A small gripper has to stand above a moving slide table. Design the post between them.

Below is a steel plate with a step 13 mm wide and 1 mm deep across the travel. The step's floor is the height datum. It has two M4 threads, 5 mm deep and 15 mm apart, on the middle of its width, open from above only. The gripper hangs on a 4 mm plate that bolts to the post's end face, 10 mm beyond the first thread. Its two M4 screws enter that face on the middle of the 13 mm width, 8.5 and 22.5 mm up. The gripper itself fills the space directly in front of the post.

Gripper and part weigh 0.3 kg. When the slide hits its stop they are braked at about 860 m/s² along the travel, with their weight about 15.5 mm up and 50 mm from the end face, past both threads. Keep it light, since it moves every cycle. We need 1,000 a year.

Braking gives 0.3 x 860 = 260 N, 15.5 mm up: 4 N·m that tips the post over its 13 mm width. With a 6.5 mm lever the two screws share about 620 N, which is easy for M4. The weight also sits 32.5 mm past the middle of the two screws, and twists the post on its floor with 260 x 0.0325 = 8.5 N·m. Over their 15 mm that is 560 N at each screw, and with half of the 260 N up to 690 N. So they are of class 12.9 and tightened to 4 N·m: each then clamps with about 5 kN and holds 750 N by friction at 0.15, and the step's wall backs them. On the end face the blow pries with 260 x 0.05 = 13 N·m, or 1,000 N on each side screw, which M4 holds in aluminium too. Stiffness and low mass decide, so the post is a solid block of 6061-T6, about 28 g with its holes, milled and anodised.

It measures 13 x 34 x 27 mm. The 13 mm width sits against the step, which squares it without dowels. The height covers both side screws and leaves 4.5 mm above the upper one.

The plate opens only upward, so long M4x25 screws go down through the post. Counterbores 8 mm wide and 6.5 mm deep sink their heads and let them reach 4.5 mm into the plate. The end face has two M4 threads, 5.1 mm deep. The upper one's drill goes 7.2 mm deep at its point and opens into the counterbore, 6 mm behind the face; the burr there must come off, or it catches the screw's head. The edges of the two broad faces are broken 0.3 mm.

CAD program (build123d, mm):

```python
"""Upright. The travel is along x; the step's floor, from which heights are given, is at z = 35, and the end face at y = -6."""

from typing import NamedTuple
from build123d import *

PITCH = {2: 0.4, 2.5: 0.45, 3: 0.5, 4: 0.7, 5: 0.8, 8: 1.0}  # ISO 261; M8 is the fine thread
CLEAR = {2: 2.2, 2.5: 2.9, 3: 3.4, 4: 4.5}  # ISO 273
SINK = {3: 5.9, 4: 7.4}  # counterbores
POINT = 0.3  # a drill's point, in diameters
LEAD_IN = 0.3
EDGE = 0.3
TABLE_TOP = 30
PLATE_X = (94, 170)
PLATE_T = 6
REBATE = 1
PLATE_SINK_D = 8
PLATE_TOP = TABLE_TOP + PLATE_T
UPRIGHT_T, UPRIGHT_Y, UPRIGHT_TOP = 13, (-6, 28), 62
UPRIGHT_SCREW_Y, UPRIGHT_SINK = (4, 19), 6.5
UPRIGHT_X = PLATE_X[0] + UPRIGHT_T / 2
BACK_SCREW_Z = 7
GRIP_H = 23
GRIP_Z = UPRIGHT_TOP - GRIP_H / 2
Y = Vector(0, 1, 0)
Z = Vector(0, 0, 1)
SIDES = (-1, 1)
LOW = (Align.CENTER, Align.CENTER, Align.MIN)


class Holes(NamedTuple):
    """Like holes. kind: drill, ream, tap or flat (a counterbore); depth: of the full size; wall: what a through hole passes;
    lead: the chamfer at the mouth; point: the drill's, 0 for a flat floor."""
    kind: str
    d: float
    depth: float
    into: Vector
    at: list
    wall: float = 0
    lead: float = 0
    point: float = POINT

    @property
    def mouth(self):
        """Every reamed hole has a lead-in."""
        return LEAD_IN if self.kind == "ream" else self.lead

    @property
    def pilot(self):
        """Diameter and depth of the drill that goes first."""
        if self.kind == "tap":
            return self.d - PITCH[self.d], self.wall or self.depth + 1.6 * PITCH[self.d]
        if self.kind == "ream":
            return round(self.d, 1) - (0.1 if self.d < 3 else 0.2), self.wall or self.depth + 0.6
        return self.d, self.wall or self.depth


def through(kind, d, wall, into, at, lead=0):
    return Holes(kind, d, wall, into, at, wall, lead)


def sunk(size, wall, depth, into, at, d=None):
    """Clearance holes with a counterbore for a cap screw."""
    return [through("drill", CLEAR[size], wall, into, at), Holes("flat", d or SINK[size], depth, into, at)]


UPRIGHT_HOLES = [
    *sunk(4, UPRIGHT_TOP - PLATE_TOP + REBATE, UPRIGHT_SINK, -Z, [(UPRIGHT_X, y, UPRIGHT_TOP) for y in UPRIGHT_SCREW_Y], PLATE_SINK_D),
    Holes("tap", 4, 5.1, Y, [(UPRIGHT_X, UPRIGHT_Y[0], GRIP_Z + s * BACK_SCREW_Z) for s in SIDES]),
]


def drill(*groups):
    """Cuts holes into the part being built."""
    for h in groups:
        d, depth = h.pilot
        with Locations(*[Plane(p, z_dir=h.into).location for p in h.at]):
            Cylinder(h.d / 2, h.depth, align=LOW, mode=Mode.SUBTRACT)
            if depth > h.depth:
                Cylinder(d / 2, depth, align=LOW, mode=Mode.SUBTRACT)
            if h.kind != "flat" and h.point and not h.wall:
                with Locations((0, 0, depth)):
                    Cone(d / 2, 0, h.point * d, align=LOW, mode=Mode.SUBTRACT)
            if h.mouth:
                Cone(h.d / 2 + h.mouth, h.d / 2, h.mouth, align=LOW, mode=Mode.SUBTRACT)


def block(xs, ys, zs, mode=Mode.ADD):
    """A box between two values on each axis."""
    with Locations((sum(xs) / 2, sum(ys) / 2, sum(zs) / 2)):
        Box(*(abs(b - a) for a, b in (xs, ys, zs)), mode=mode)


with BuildPart() as upright:
    block((PLATE_X[0], PLATE_X[0] + UPRIGHT_T), UPRIGHT_Y, (PLATE_TOP - REBATE, UPRIGHT_TOP))
    chamfer([e for f in upright.faces().filter_by(Axis.X) for e in f.edges()], EDGE)
    drill(*UPRIGHT_HOLES)

result = upright.part
```
